The thin lid of a rack unit is held at its front corners only, 441 mm apart, and would dip between them when a hand presses on it. A support is needed behind the front panel, under the lid's front edge. The panel's inner face is the datum: the lid's edge stops 0.3 mm short of it, and the lid's underside is 10.9 mm above two M3 studs that stand out of the panel 100 mm either side of the centreline. The side walls' flanges leave 378 mm free between them. The air is dry, and 300 are made each year.

A plain angle does this: one leg on the studs, the other under the lid. It is punched and bent from 1.5 mm 5052 aluminium with a 1.5 mm inside radius.

Both legs are 18 mm. The upright one reaches 7.1 mm below the stud centres, so the nuts bear on full metal. The level one gives the lid a seat well past the 0.3 mm gap at its edge.

The ledge is 260 mm long and central. That leaves 59 mm unsupported between each end and the side flange next to it. Its 3.4 mm holes give the M3 studs a little play, so the top can be set to the lid's height before the nuts are tightened; the lid itself goes on later.

The part in FreeCAD (millimetres):

```python
"""Ledge. The panel's inner face is y = 0; z = 0 is the rack unit's underside, 76 mm below the stud centres."""

import math

import FreeCAD as App
import Part
from FreeCAD import Vector

REAR = Vector(0, -1, 0)
HANDS = (-1, 1)
M3_CLEAR = 3.4
HEIGHT = 88.1
COVER_T = 1.2
LEDGE_LENGTH, LEDGE_LEG, LEDGE_T, LEDGE_STUDS = 260, 18, 1.5, [(s * 100, 76) for s in HANDS]

t, top = LEDGE_T, HEIGHT - COVER_T


def point(y, z):
    """A point of the profile, on the left end of the ledge."""
    return Vector(-LEDGE_LENGTH / 2, y, z)


def bend(r):
    """A quarter arc of the bend, from the upright leg to the flat one."""
    y, z, d = -2 * t, top - 2 * t, r * math.sqrt(0.5)
    return Part.Arc(point(y + r, z), point(y + d, z + d), point(y, z + r)).toShape()


outside = Part.makePolygon([point(-2 * t, top), point(-LEDGE_LEG, top),
                            point(-LEDGE_LEG, top - t), point(-2 * t, top - t)])
inside = Part.makePolygon([point(-t, top - 2 * t), point(-t, top - LEDGE_LEG),
                           point(0, top - LEDGE_LEG), point(0, top - 2 * t)])
profile = Part.Wire([bend(2 * t)] + outside.Edges + [bend(t)] + inside.Edges)
ledge = Part.Face(profile).extrude(Vector(LEDGE_LENGTH, 0, 0))

for x, z in LEDGE_STUDS:
    ledge = ledge.cut(Part.makeCylinder(M3_CLEAR / 2, t, Vector(x, 0, z), REAR))

result = ledge
Part.show(result)
```
